Three charging terminals reach through a window in a robot's tail panel, where the wheels throw up water. This part shields them from inside.

Datum: window centre on the panel's inner face; x sideways, y down, z inward.

- Window: 44 × 54 mm.
- Terminals at x −14, y −18, 0 and 18, standing 4 mm inward. Their lugs open toward +x, at x 4 and z 0.3.
- One 3 mm cable from each lug goes straight inward; bend radius at least 10 mm.
- For service the terminals are pulled out rearward with the cables still on.
- Panel brackets begin at x ±60; the next unit is at z 70.
- Water that gets in must get out.
- The panel's outside must show no fixing.
- 150 a year.

A small box with its open side on the panel covers all three terminals. Its 5 mm flange is bonded round the window, so nothing shows outside.

Inside it is 44 × 56 mm and 14 mm deep. The cables leave their lugs at x 4 and, with a 10 mm bend, run inward at x 15. The bend ends about 10 mm in, so it fits. Three 3.3 mm holes stand exactly there. They are 0.3 mm wider than the cables, which can slide through when the terminals are pulled out. Printing alone can miss by as much as that gap, so each hole is cleared with a 3.3 mm drill before the box is bonded in.

A notch 4 mm wide and 2 mm high cuts through wall and flange at the lowest edge and drains the box.

Walls are 2 mm, and the end is 3 mm. Powder-printed PA12 needs no mould for such a small number, does not conduct and stands water.

The part in FreeCAD (millimetres):

```python
"""Terminal cover. Bonded inside the tail panel, it keeps the wheels' spray off the charging lugs."""

import FreeCAD as App
import Part
from FreeCAD import Vector

SHEET = 3
STRIP_PITCH = 18
STRIP_ROWS = (-STRIP_PITCH, 0, STRIP_PITCH)
TERMINAL_WINDOW, TERMINAL_ROOM, TERMINAL_FLANGE, TERMINAL_LEAD_D, TERMINAL_LEAD_X = (44, 56), 14, 5, 3, 15
TERMINAL_LEADS = [(TERMINAL_LEAD_X, y) for y in STRIP_ROWS]


def rounded_box(length, width, height, radius):
    box = Part.makeBox(length, width, height, Vector(-length / 2, -width / 2, 0))
    return box.makeFillet(radius, [e for e in box.Edges if e.BoundBox.ZLength > height / 2])


wide, high = TERMINAL_WINDOW
flange, body = [
    rounded_box(wide + 2 * margin, high + 2 * margin, height, 4 + margin)
    for margin, height in ((TERMINAL_FLANGE, 2), (2, TERMINAL_ROOM + SHEET))
]
cover = flange.fuse(body).removeSplitter()
cover = cover.cut(rounded_box(wide, high, TERMINAL_ROOM, 4))
for x, y in TERMINAL_LEADS:
    cover = cover.cut(Part.makeCylinder(TERMINAL_LEAD_D / 2 + 0.15, SHEET + 2, Vector(x, y, TERMINAL_ROOM - 1)))
drain = Part.makeBox(4, 3 * TERMINAL_FLANGE, 2, Vector(-2, (high - 3 * TERMINAL_FLANGE) / 2, 0))
cover = cover.cut(drain)  # drain, at its lower edge

result = cover.removeSplitter()
Part.show(result)
```
